- Takes the user's load on a sealed slide and carries it round a thin sealing strip that runs through the carriage.
- Datum: middle of the underside; y along the travel, z up.
- Saddle below: 54 wide, flat to y ±32, M5 threads at x ±21, y ±18; 5 mm pins at x ±21, y 0.
- User's plate: M5 at x ±44, y ±30; 5 H7 at x ±44, y 0; face at z 15.5. M4 on each flank at y ±23, z 9.5.
- Strip: 72 wide, underside at z 10.5 over the middle.
- Two strip rollers, 9 diameter, 75.4 long, on 3 mm axles at y ±41, z 4.5.
- Sheet cover: skirts 97.4 apart inside, M3 at y ±58, z 6.
- Hold-down frames: M3 at x ±43, y ±50, on z 10.
- Load 600 N, with 145 N m pitch or 118 N m roll.
- 300 a year; wiped with clean-room cloths.

The strip occupies the middle, so the load stands on two rails outside its edges, joined by a deck that passes beneath. Milled from 6061-T6 plate, both load faces come from one pass and lie level.

The deck is 8 thick, 2.5 mm under the strip. Pitch is its worst case: at the lifted end each corner pulls with 145,000/(2 × 60) − 600/4 = 1,060 N, 23 mm outside the saddle screws. Half the deck, less its holes, is 22 x 8 mm there: about 104 MPa.

Beyond y ±33.5 the deck is cut away between the sides, leaving 76 mm for the rollers, 0.3 mm at each end. The four arms that remain reach y ±64 and hold axles, frames and cover.

The M5 heads sink 5.2 mm, just below the deck, so nothing stands up toward the strip. The pin holes are reamed 5.05, so the top lowers onto the saddle's pins by hand. The rails are 12 wide and take the user's M5 threads, 10 mm deep. Sharp edges would snag a clean-room cloth, so all that stand out of the cover, the inner and end ones too, are broken by 0.3 mm. That leaves load faces 11.4 mm wide.

The part in FreeCAD (millimetres):

```python
"""Carriage top. A deck that passes under the strip, two load rails, and four arms for rollers, frames and cover.

Heights are measured from the underside of the whole slide: the brief's z 0, this part's underside, lies at z 65.5 here.
"""

import math

import FreeCAD as App
import Part
from FreeCAD import Vector

PITCH = {3: 0.5, 4: 0.7, 5: 0.8, 6: 1, 16: 1.5}
CLEAR = {3: 3.4, 4: 4.5, 5: 5.5}
COUNTERBORE = {3: 6, 4: 8, 5: 9}
DRILL_POINT = 140
LEAD_IN = 0.3
DOWEL_D = 5
SLIP_D = 5.05
SADDLE_TOP = 65.5
TOP_SCREW_X, TOP_SCREW_Y = 21, 18
TOP_SCREWS = [(sx * TOP_SCREW_X, sy * TOP_SCREW_Y) for sx in (1, -1) for sy in (1, -1)]
TOP_DOWELS = [(TOP_SCREW_X, 0), (-TOP_SCREW_X, 0)]
LOAD_RAIL_X, LOAD_RAIL_L, LOAD_Z = (38, 50), 74, 81
EDGE_BREAK = 0.3  # on the load rails, for clean-room cloths
LOAD_X, LOAD_PITCH = 44, 60
LOAD_HOLES = [(sx * LOAD_X, sy * LOAD_PITCH / 2) for sx in (1, -1) for sy in (1, -1)]
LOAD_DOWELS = [(LOAD_X, 0), (-LOAD_X, 0)]
FLANK_Y, FLANK_Z = 23, 75
LOAD_THREAD, LOAD_DOWEL_DEPTH, FLANK_THREAD = 10, 8, 7
DECK_Y, DECK_Z, DECK_R, DECK_SINK = 33.5, 73.5, 3.2, 5.2
ARM_Y, ARM_Z = 64, 75.5
HOOD_W = 99
HOOD_T = 0.8
HOOD_SCREW_Y = 58
HOOD_SCREW_Z = 71.5
ARM_X = HOOD_W / 2 - HOOD_T
PIN_D = 3
LIFT_Y = 41
LIFT_Z = 70
FRAME_Y = 50
FRAME_SCREW_X = 43
FRAME_SCREWS = [(sx * FRAME_SCREW_X, sy * FRAME_Y) for sx in (1, -1) for sy in (1, -1)]


def both_sides(half):
    """The corners of the +x half, followed by their mirror images."""
    return [*half, *[(-x, *rest) for x, *rest in reversed(half)]]


def oblong(x0, y0, x1, y1, z):
    """A block between two opposite corners, from the underside up to z."""
    corner = Vector(min(x0, x1), min(y0, y1), SADDLE_TOP)
    return Part.makeBox(abs(x1 - x0), abs(y1 - y0), z - SADDLE_TOP, corner)


def facing(point, direction):
    return App.Placement(Vector(*point), App.Rotation(Vector(0, 0, 1), Vector(*direction)))


def on_top(points, z):
    return [App.Placement(Vector(x, y, z), App.Rotation()) for x, y in points]


def on_flank(points, x):
    return [facing((x, y, z), (x, 0, 0)) for y, z in points]


def turned(profile):
    """A body of revolution about z through points (radius, z)."""
    points = [Vector(r, 0, z) for r, z in profile]
    face = Part.Face(Part.makePolygon(points + points[:1]))
    return face.revolve(Vector(0, 0, 0), Vector(0, 0, 1), 360)


def tap_drill(d):
    return round(d - PITCH[d], 2)


def pilot_drill(d):
    return round(d - 0.21, 1)


def point_length(d):
    return d / 2 / math.tan(math.radians(DRILL_POINT / 2))


def drilled_depth(d, thread):
    return thread + 2 * PITCH[d]


def tapped_hole(d, thread):
    """A blind thread at its major diameter, with the tap drill's run-out beneath it."""
    r, deep = tap_drill(d) / 2, drilled_depth(d, thread)
    return turned([(0, 0), (d / 2, 0), (d / 2, -thread), (r, -thread), (r, -deep), (0, -deep - point_length(2 * r))])


def plain_hole(d, depth, lead_in=0):
    mouth = [(d / 2 + lead_in, 0), (d / 2, -lead_in)] if lead_in else [(d / 2, 0)]
    return turned([(0, 0), *mouth, (d / 2, -depth), (0, -depth)])


def dowel_hole(d, depth):
    """A blind reamed hole with its pilot drill's run-out."""
    r, pilot = d / 2, pilot_drill(d) / 2
    return turned([(0, 0), (r + LEAD_IN, 0), (r, -LEAD_IN), (r, -depth), (pilot, -depth), (pilot, -depth - 1), (0, -depth - 1 - point_length(2 * pilot))])


def counterbored_hole(d, sink, depth):
    r, big = CLEAR[d] / 2, COUNTERBORE[d] / 2
    return turned([(0, 0), (big, 0), (big, -sink), (r, -sink), (r, -depth), (0, -depth)])


def drill(part, hole, places):
    """Takes the hole out of the part, at each place."""
    return part.cut([hole.transformed(place.toMatrix()) for place in places])


def roller_window(s):
    window = oblong(-LOAD_RAIL_X[0], s * DECK_Y, LOAD_RAIL_X[0], s * (ARM_Y + 20), DECK_Z)
    # the two upright edges next to the deck
    corners = [e for e in window.Edges
               if abs(e.CenterOfMass.y - s * DECK_Y) < 1e-4 and abs(e.CenterOfMass.x) > 1]
    return window.makeFillet(DECK_R, corners)


def load_rail(s):
    """A rail with all its edges broken; the arms fill in those that they cover."""
    (x0, x1), y = LOAD_RAIL_X, LOAD_RAIL_L / 2
    rail = oblong(s * x0, -y, s * x1, y, LOAD_Z)
    return rail.makeChamfer(EDGE_BREAK, rail.Edges)


inner, outer = LOAD_RAIL_X
top = oblong(-inner, -ARM_Y, inner, ARM_Y, DECK_Z)
for s in (1, -1):
    top = top.cut(roller_window(s))
for s in (1, -1):
    top = top.fuse(oblong(s * inner, -ARM_Y, s * ARM_X, ARM_Y, ARM_Z)).removeSplitter()
    top = top.fuse(load_rail(s)).removeSplitter()
    top = drill(top, tapped_hole(4, FLANK_THREAD), on_flank(both_sides([(FLANK_Y, FLANK_Z)]), s * outer))
    top = drill(top, plain_hole(3, ARM_X - inner), on_flank(both_sides([(HOOD_SCREW_Y, HOOD_SCREW_Z)]), s * ARM_X))
    top = drill(top, plain_hole(PIN_D, ARM_X - inner, LEAD_IN), on_flank(both_sides([(LIFT_Y, LIFT_Z)]), s * ARM_X))
top = drill(top, plain_hole(3, ARM_Z - SADDLE_TOP), on_top(FRAME_SCREWS, ARM_Z))
top = drill(top, tapped_hole(5, LOAD_THREAD), on_top(LOAD_HOLES, LOAD_Z))
top = drill(top, dowel_hole(DOWEL_D, LOAD_DOWEL_DEPTH), on_top(LOAD_DOWELS, LOAD_Z))
top = drill(top, counterbored_hole(5, DECK_SINK, DECK_Z - SADDLE_TOP), on_top(TOP_SCREWS, DECK_Z))
top = drill(top, plain_hole(SLIP_D, DECK_Z - SADDLE_TOP, LEAD_IN), [facing((x, y, SADDLE_TOP), (0, 0, -1)) for x, y in TOP_DOWELS])

result = top
Part.show(result)
```
